- Sliding arm of a saw vise. It presses stock against a fence with 9 kN and opens 170 mm.
- Datums: fence face, slide face, vise middle.
- It rides on a fixed 60° dovetail, 42 mm wide at its foot and 10 mm high, 204 to 374 mm from the fence. The play must be adjustable.
- On the dovetail stands the screw's nut, 34 mm wide, with its top 46 mm above the slide face, 215 to 270 mm from the fence. It should stop the arm when fully open. Screw axis: 29 mm up.
- In front: a hardened jaw plate, 10 mm thick, 69 mm high, from 41 mm right to 79 mm left of the middle, with two M6 screws.
- Behind: an 84 mm wide end plate holding the screw, with two M8 screws.
- On top, toward the rear: a crosswise bar, 40 × 15 mm, for a counter-clamp. A flat plate with an M10 bolt beside the bar holds it down.
- On top, over the nut: a ball oiler, 6 mm, pressed in. It meets the nut's oil hole, 242 mm from the fence, at 42 mm of opening.
- Within 275 mm of the fence, the gearbox comes down to 74 mm.
- Coolant, chips; 150 yearly.

The arm has to pass over the nut, so it is a hollow beam, open below. Cast iron suits the shape: a sand core forms the channel, and the iron slides well on the dovetail.

It is 380 mm long. Closed, it reaches from 10 to 390 mm in front of the fence, and open from 180 to 560 mm, so the whole dovetail stays covered. The channel ends 35 mm behind the jaw's seat and meets the nut at 170 mm of opening.

The groove is 12 mm deep, 2 mm more than the dovetail's height, so the arm rests on its slide faces. One side is 4.6 mm wider, for a 4 mm gib that four M6 screws press in to take up the play.

The jaw is 14 mm thick at its foot and extends 38 mm past the beam on the left, where a gusset backs it. Its top, at 69 mm, passes 5 mm under the gearbox.

Two raised pads hold the counter-clamp's bar in a gap 40 mm wide and 14.5 mm deep, with an M10 thread beside it. The 15 mm bar stands 0.5 mm over the pads, so the plate grips it. In a gap 15 mm deep it would stand no higher than the pads, and the plate would rest on them instead.

The part in build123d (millimetres):

```python
"""Vise arm, drawn with the vise 42 mm open.

x = 0 is the fence's face, and x is negative in front of it; y = 0 is the vise's middle, with +y to the left.
z is measured from the floor: the slide face lies at z = 1138."""

import math
from build123d import *

VISE_Z = 1167
VISE_HALF = 42
JAW_X, JAW_T, JAW_PLATE_T, JAW_OPENS = -42, 14, 10, 170
JAW_Y, JAW_TOP, JAW_SCREWS = (-VISE_HALF, 80), 1207, [(y, 1184) for y in (-20, 58)]
ARM_X, ARM_Z, ARM_EAVE, ARM_TOP = -432, 1138, 1175, 1199
SEAT_X, SEAT_GAP, SEAT_DEEP, SEAT_TOP = (-418, -328), (-378, -338), 14.5, 1212  # for the bar of a counter-clamp, which stands 0.5 over the pads
VISE_WAY_HALF, VISE_WAY_H, VISE_GIB_T = 28, 12, 4
VISE_GIB_SCREWS = (-400, -305, -210, -115)
TOWER_X, TOWER_HALF, OILER_X = (-270, -215), 17, -242
END_SCREWS = [(y, 1160) for y in (-32, 32)]
BAR_CLAMP_X = -398
UP, DOWN = [(Align.CENTER, Align.CENTER, end) for end in (Align.MIN, Align.MAX)]
CUT, KEEP = Mode.SUBTRACT, Mode.INTERSECT
PX, PY, PZ, NX, NY, NZ = (1, 0, 0), (0, 1, 0), (0, 0, 1), (-1, 0, 0), (0, -1, 0), (0, 0, -1)
AXES = {"x": (Plane.YZ, PX), "y": (Plane.XZ, PY), "z": (Plane.XY, PZ)}
DRAFT = 1.5
CAST_STOCK = 3
SPOT_FACE = 2
SLOPE = math.tan(math.radians(DRAFT))
TAN30 = math.tan(math.radians(30))


def aim(at, way):
    """A place whose z points along way."""
    return Location(Plane(origin=at, x_dir=PY if abs(way[0]) > 0.9 else PX, z_dir=way))


def block(x, y, z, mode=Mode.ADD):
    """A box between pairs of coordinates."""
    with Locations((sum(x) / 2, sum(y) / 2, sum(z) / 2)):
        Box(abs(x[1] - x[0]), abs(y[1] - y[0]), abs(z[1] - z[0]), mode=mode)


def boss(points, way, d, length, mode=Mode.ADD):
    with Locations(*[aim(p, way) for p in points]):
        Cylinder(d / 2, length, align=UP, mode=mode)


def drill(points, way, d, depth):
    boss(points, way, d, depth, CUT)


def outline(points):
    """A sketch through (u, v) or (u, v, corner radius)."""
    if isinstance(points, Sketch):
        return points
    with BuildSketch(mode=Mode.PRIVATE) as sketch:
        Polygon(*[p[:2] for p in points], align=None)
        for p in points:
            if len(p) > 2 and p[2]:
                fillet(sketch.vertices().sort_by_distance((*p[:2], 0))[0], p[2])
    return sketch.sketch


def prism(axis, points, span, mode=Mode.ADD):
    """An outline in (y, z), (x, z) or (x, y), extruded over a span of the axis."""
    plane, way = AXES[axis]
    extrude(Pos(Vector(way) * min(span)) * (plane * outline(points)), abs(span[1] - span[0]), dir=way, mode=mode)


def drafted(points, start, end, mode=Mode.ADD, r=0, axis="z", draft=DRAFT):
    """An outline that narrows along the axis from start to end, where r rounds its edges."""
    plane, way = AXES[axis]
    pull = Axis((0, 0, 0), Vector(way) * (end - start))
    for face in (Pos(Vector(way) * start) * (plane * outline(points))).faces():
        with BuildPart(mode=Mode.PRIVATE) as lump:
            extrude(face if face.normal_at().dot(pull.direction) > 0 else -face, abs(end - start), taper=draft)
            if r:
                fillet(lump.faces().sort_by(pull)[-1].edges(), r)
        add(lump.part, mode=mode)


def inside_corners(part):
    """The sharp edges in a casting's hollows."""
    sides = {}
    for face in part.faces():
        for edge in face.edges():
            sides.setdefault(edge, []).append(face.normal_at(edge @ 0.5))
    return [edge for edge, normals in sides.items() if normals[0].dot(normals[-1]) < 0.9 and part.is_inside(edge @ 0.5 + (normals[0] - normals[-1]) * 0.05)]


def oblong(u, v, r=0):
    return [(u[0], v[0], r), (u[1], v[0], r), (u[1], v[1], r), (u[0], v[1], r)]


def vise_way(half, extra=0):
    """The dovetail across the vise; extra widens it at +y for the gib."""
    root = half - VISE_WAY_H * TAN30
    return [(-root, ARM_Z), (root + extra, ARM_Z), (half + extra, ARM_Z + VISE_WAY_H), (-half, ARM_Z + VISE_WAY_H)]


JAW_SEAT = JAW_X - JAW_PLATE_T
VISE_GIB = VISE_GIB_T / math.cos(math.radians(30))
VISE_GIB_Z = ARM_Z + VISE_WAY_H / 2
CHANNEL_END = TOWER_X[1] + JAW_OPENS + JAW_X  # meets the nut when the vise is wide open


def vise_arm_core():
    """The channel for screw and nut."""
    half = TOWER_HALF + 3
    with BuildPart(mode=Mode.PRIVATE) as core:
        plan = oblong((ARM_X - 25, CHANNEL_END + (CAST_STOCK + VISE_WAY_H - 2) * SLOPE), (-half, half), 6)
        drafted(plan, ARM_Z - CAST_STOCK, VISE_Z + half)
        fillet(core.edges().group_by(Axis.Z)[-1], 4)
        drafted(plan, ARM_Z - CAST_STOCK, ARM_Z - 20)  # print
    return core.part


def vise_arm_casting():
    """Parted under its foot."""
    foot, rear, back, half = ARM_Z - CAST_STOCK, ARM_X - CAST_STOCK - 1, JAW_SEAT - JAW_T, VISE_HALF
    eave = half - (ARM_EAVE - foot) * SLOPE
    with BuildPart(mode=Mode.PRIVATE) as seat:
        prism("x", [(2 - half, ARM_EAVE - 2), (half - 2, ARM_EAVE - 2), (31, SEAT_TOP + CAST_STOCK), (-31, SEAT_TOP + CAST_STOCK)], SEAT_X)
        drafted(oblong(SEAT_X, (-50, 50)), ARM_EAVE - 2, SEAT_TOP + CAST_STOCK, KEEP)
    with BuildPart(mode=Mode.PRIVATE) as casting:
        prism("x", [(-half, foot), (half, foot), (eave, ARM_EAVE, 4), (26, ARM_TOP, 4), (-26, ARM_TOP, 4), (-eave, ARM_EAVE, 4)], (rear, back + 6))
        drafted([(back, -half - 5), (JAW_SEAT + CAST_STOCK + 1, -half - 5), (JAW_SEAT + CAST_STOCK + 1, JAW_Y[1]), (back, JAW_Y[1], 3)], foot, JAW_TOP)
        drafted([(back + 5, 25), (back + 5, 76), (back + 3, 76), (back - 20, half - 4), (back - 20, 25)], foot, ARM_EAVE - 4)  # rib of the jaw
        fillet(inside_corners(casting.part), 2)
        drafted(oblong((rear, 0), (JAW_Y[0], 90)), foot, SEAT_TOP, KEEP)
        add(seat.part)
        fillet(inside_corners(casting.part), 2)
        add(vise_arm_core(), mode=CUT)
    return casting.part


with BuildPart() as arm:
    add(vise_arm_casting())
    block((ARM_X, JAW_SEAT), (-90, 90), (ARM_Z, SEAT_TOP), KEEP)
    block(SEAT_GAP, (-VISE_HALF, VISE_HALF), (SEAT_TOP - SEAT_DEEP, SEAT_TOP), CUT)
    prism("x", vise_way(VISE_WAY_HALF, VISE_GIB), (ARM_X, JAW_SEAT), CUT)
    drill([(ARM_X, y, z) for y, z in END_SCREWS], PX, 8, 22)  # M8
    drill([(JAW_SEAT, y, z) for y, z in JAW_SCREWS], NX, 6, 15)  # M6
    drill([(x, VISE_HALF, VISE_GIB_Z) for x in VISE_GIB_SCREWS], NY, 6, 18)  # M6
    drill([(x, VISE_HALF, VISE_GIB_Z) for x in VISE_GIB_SCREWS], NY, 16, SPOT_FACE)  # spot faces
    drill([(BAR_CLAMP_X, 0, SEAT_TOP)], NZ, 10, SEAT_TOP - VISE_Z)  # M10
    drill([(OILER_X, 0, ARM_TOP)], NZ, 6, ARM_TOP - VISE_Z)  # for the oiler

result = arm.part
```
